Spinning rollers on a paper-plane launcher are shielded by clear curved guards. At the muzzle each guard ends in a free upright edge, which flexes when hands knock it. This piece stiffens that edge.

- Guard: 1 mm clear polycarbonate, 77 mm outside radius, 74 mm high.
- The inside of the guard must stay smooth, because the roller runs close to it.
- The rollers should remain visible.
- Room outside the guard at the edge: 5 mm.
- Two a year, one for each guard.

Doubling the sheet at its free edge is the simplest stiffener: bonded together, two 1 mm layers are about eight times as stiff in bending as one. The lap is the same clear polycarbonate as the guard, so the rollers stay visible and the two expand alike.

It goes on the outside, which keeps the inner face smooth. Its inner radius is therefore 77 mm, the guard's outer one, and it stands out by only 1 mm. It spans 24 degrees, about 32 mm round the curve, and is 66 mm high, so it fits within the guard's 74 mm.

A strip is cut on a guillotine shear, because a laser browns and chars the edges of polycarbonate, and rolled hot to the radius. It then lies against the guard without springing off while the glue sets. For two pieces, this needs no mould.

The model, in CadQuery:

```python
"""Guard lap. Doubles the guard's free end at the muzzle."""

import math
import cadquery as cq

GUARD_R = 76
GUARD_T = 1
GUARD_WRAP = 226
GUARD_LAP = 24
GUARD_LAP_H = 66


def polar(r, angle):
    return r * math.cos(math.radians(angle)), r * math.sin(math.radians(angle))


def guard_arc(inner, outer, wrap=GUARD_WRAP):
    return (
        cq.Workplane("XY")
        .moveTo(*polar(inner, -wrap / 2))
        .lineTo(*polar(outer, -wrap / 2))
        .threePointArc((outer, 0), polar(outer, wrap / 2))
        .lineTo(*polar(inner, wrap / 2))
        .threePointArc((inner, 0), polar(inner, -wrap / 2))
        .close()
    )


result = guard_arc(GUARD_R + GUARD_T, GUARD_R + 2 * GUARD_T, GUARD_LAP).extrude(GUARD_LAP_H)
```
